- Front half of the moving fingers on a toy claw. Origin on the knuckle axis; x across, away from the thumb; v toward the tips; h forward of the parting plane; mm.
- Palm: a 3.8 pivot pin, from h 10.4 to the palm's floor at 13.4.
- Push rod: flat eye with a 2.8 bore, h 9.6 to 12.2, centred at (−7.7, −3.2). It is springy, and pushes and pulls with up to 4.4 N, roughly along v; it reaches that only when its whole stroke is blocked.
- Thumb: rounded tip of 8.2 radius at (−29.3, −1.5). The fingers close toward it, swinging 30° in all, and hold a 20 g toy.
- Rear half: screw well at (−10.2, 18) with a 5.2 recess 1.2 deep. The 2.3 mm screw's tip is at h 4.8.
- It should look like separate fingers.
- Children's hands, indoors; 100,000 a year.

All the fingers move together, so one hollow block can look like several. This half is an ABS tray, 13 mm deep with 1.6 mm walls at the parting. Halfway down, its outline steps in by 0.35 mm, which reads as a second, slimmer finger. The hollow doesn't follow that step, so beyond it the walls are 1.25 mm, thinning to 1.1 mm at the floor, still ample for the grip. Shallow grooves and a raised disc mark the joints.

The block curls round toward the thumb, with its tip some 33 mm from the knuckle. The rod acts at about 7.2 mm from the knuckle, so its 4.4 N gives roughly 4.4 × 7.2 / 33 = 1 N at the tip, five times the toy's weight. That is the most, for a toy that stops the fingers wide open; one met at half stroke gets about 0.5 N, and a thinner one less. The real hold depends on friction and is to be tested.

A thick arm joins the knuckle to the rod's pin and ends just under the eye. The pin is 2.6 mm across and is loaded only 1.5 mm above its root, about 4 MPa.

The pivot hole is 4.05 mm. A 5 mm screw post stands 1.2 mm past the parting, enters the rear half's recess and centres the two there. They could still turn about it, so a 4 mm pin is put through this pivot hole and the same hole in the rear half while the screw is driven.

The model, in CadQuery:

```python
"""Fingers front. Here the knuckle axis lies at x = 13, z = -107; the brief's v runs along -z and its h along -y."""

import math
import cadquery as cq

Z = cq.Vector(0, 0, 1)
DRAFT = 1.2
PIN_DRAFT = 0.7
PLAY = 0.25  # between mouldings that run on each other
PILOT_D = 1.85
BOSS_D, BOSS_SPIGOT = 5.0, 1.2  # a screw boss enters the well opposite and so locates its half
ROD_LEVEL = (9.6, 12.2)
HAND_WALL = 1.6
KNUCKLE, FINGER_LEVER, FINGER_W, FINGER_SCREW, FINGER_JOINT = (13, 107), (5.3, 103.8), 13, (2.8, 125), (10.9, 119.8)
FINGERS = [(18.3, 101.7, 5.2), (18.3, 110, 5), (12.5, 127.3, 4), (3.5, 130.6), (-11.6, 131.3), (-12.3, 126.5), (-2.5, 120.4), (4.5, 118), (7.7, 110), (7.7, 101.7, 5.2)]


def tan(degrees):
    return math.tan(math.radians(degrees))


def polar(radius, degrees, about=(0, 0)):
    return about[0] + radius * math.cos(math.radians(degrees)), about[1] + radius * math.sin(math.radians(degrees))


def spot(u, v, h=0):
    return u, -h, -v


def shrunk(corners, inset):
    """The outline with every side moved inward by inset."""
    points = [cq.Vector(*c[:2]) for c in corners]
    sides = [(b - a).normalized() for a, b in zip(points, points[1:] + points[:1])]
    hand = math.copysign(1, sum(a.cross(b).z for a, b in zip(points, points[1:] + points[:1])))
    out = []
    for k, corner in enumerate(corners):
        before, after = sides[k - 1], sides[k]
        point = points[k] + Z.cross(before + after) * (hand * inset / (1 + before.dot(after)))
        convex = math.copysign(1, hand * before.cross(after).z)
        out.append((point.x, point.y, max(corner[2] - convex * inset, 0.3) if corner[2:] and corner[2] else 0))
    return out


def stripe(line, width):
    """The outline of a strip along an open line."""
    points = [cq.Vector(*p) for p in line]
    ways = [(b - a).normalized() for a, b in zip(points, points[1:])]
    steps = [Z.cross(a + b) * (width / 2 / (1 + a.dot(b))) for a, b in zip(ways[:1] + ways, ways + ways[-1:])]
    return [(p.x, p.y) for p in [*(p + s for p, s in zip(points, steps)), *(p - s for p, s in zip(points[::-1], steps[::-1]))]]


def band(circles):
    """The outline of a band stretched round circles (u, v, radius), which are listed anticlockwise."""
    normals = [math.atan2(b[1] - a[1], b[0] - a[0]) - math.acos((a[2] - b[2]) / math.dist(a[:2], b[:2])) for a, b in zip(circles, circles[1:] + circles[:1])]
    corners = []
    for k, (u, v, radius) in enumerate(circles):
        turn = math.degrees(normals[k] - normals[k - 1]) % 360
        parts = 1 if turn < 150 else 2
        for share in (0.5,) if parts == 1 else (0.25, 0.75):
            corners.append((*polar(radius / math.cos(math.radians(turn / 2 / parts)), math.degrees(normals[k - 1]) + turn * share, (u, v)), radius))
    return corners


def outline(plane, corners):
    """The closed wire of an outline on a plane; a corner's third number is its radius."""
    points = [cq.Vector(*c[:2]) for c in corners]
    bends = []
    for k, corner in enumerate(corners):
        here, radius = points[k], corner[2] if corner[2:] else 0
        if not radius:
            bends.append((here,))
            continue
        back, on = (points[k - 1] - here).normalized(), (points[(k + 1) % len(points)] - here).normalized()
        half = math.acos(max(-1, min(1, back.dot(on)))) / 2
        reach = radius / math.tan(half)
        bends.append((here + back * reach, here + (back + on).normalized() * (radius / math.sin(half) - radius), here + on * reach))
    last = bends[0][0]
    wire = cq.Workplane(plane).moveTo(last.x, last.y)
    for bend in bends:
        if (bend[0] - last).Length > 1e-6:
            wire = wire.lineTo(bend[0].x, bend[0].y)
        if len(bend) == 3:
            wire = wire.threePointArc((bend[1].x, bend[1].y), (bend[2].x, bend[2].y))
        last = bend[-1]
    return wire.close()


def tiers(corners, levels):
    """A solid through one outline at several levels (height, inset)."""
    wires = [outline(cq.Plane(spot(0, 0, h), (1, 0, 0), (0, 1, 0)), shrunk(corners, inset)).val() for h, inset in levels]
    return cq.Workplane(obj=cq.Solid.makeLoft(wires, True))


def block(corners, h0, h1, inset=0, draft=DRAFT):
    """A drafted prism: it has its size at h0 and narrows toward h1 (widens, with a negative draft)."""
    return tiers(corners, [(h0, inset), (h1, inset + abs(h1 - h0) * tan(draft))])


def peg(u, v, d, tip, root, draft=PIN_DRAFT):
    """A round pin that is d across at its tip and widens by draft toward its root."""
    length = abs(root - tip)
    start, way = cq.Vector(*spot(u, v, tip)), cq.Vector(0, tip - root, 0)
    if draft:
        pin = cq.Solid.makeCone(d / 2, d / 2 + length * tan(draft), length, start, way)
    else:
        pin = cq.Solid.makeCylinder(d / 2, length, start, way)
    return cq.Workplane(obj=pin)


def boss(u, v, tip, root=60):
    return peg(u, v, BOSS_D, tip, root)


def pilot(u, v, mouth, floor):
    """The cored hole in which a tapping screw cuts its thread."""
    return peg(u, v, PILOT_D + 0.08, mouth + math.copysign(0.3, mouth - floor), floor, -PIN_DRAFT)


def hand_half(plan, width, standing, steps):
    """A shallow tray with a bevelled edge."""
    solid = tiers(plan, [(0, 0), *steps, (width - 0.8, 0.2 + steps[-1][1]), (width, 0.8 + steps[-1][1])])
    return solid.cut(block(plan, -1, width - HAND_WALL, HAND_WALL, PIN_DRAFT).cut(standing))


def knuckle(at, d, face):
    """A round boss with a ring cut in it."""
    r = d / 2
    profile = [(0, face - 1), (r, face - 1), (r - 0.1, face + 0.9, 0.5), (0.62 * r, face + 0.9), (0.58 * r, face + 0.3), (0.45 * r, face + 0.3), (0.4 * r, face + 1, 0.4), (0, face + 1)]
    return outline(cq.Plane(spot(*at), (1, 0, 0), (0, 0, -1)), profile).revolve(360, (0, 0), (0, 1))


def fingers_half(standing):
    """Two of the four fingers; the outer one is a step slimmer."""
    half = hand_half(FINGERS, FINGER_W, standing, [(FINGER_W / 2, 0.1), (FINGER_W / 2 + 0.3, 0.45)])
    for line in ([(6, 114), (18, 116.5)], [(-4.5, 118), (-4.5, 131)]):
        half = half.cut(block(stripe(line, 1), FINGER_W - 0.4, 20, draft=0))
    return half.cut(peg(*KNUCKLE, 4.05, 5, 20, 0)).union(knuckle(FINGER_JOINT, 6.6, FINGER_W))


level = ROD_LEVEL[0] - PLAY
lever = block(band([(*FINGER_LEVER, 2.1), (*KNUCKLE, 2.4)]), 0, level)

result = (
    fingers_half(boss(*FINGER_SCREW, 0))
    .union(lever.cut(block(FINGERS, 0, FINGER_W, 0.9, 0)))
    .union(peg(*FINGER_LEVER, 2.55, ROD_LEVEL[1] + 0.6, level - 1))
    .union(peg(*FINGER_SCREW, BOSS_D, -BOSS_SPIGOT, 0.5, 0))
    .cut(pilot(*FINGER_SCREW, -BOSS_SPIGOT, FINGER_W - 1.5))
)
```
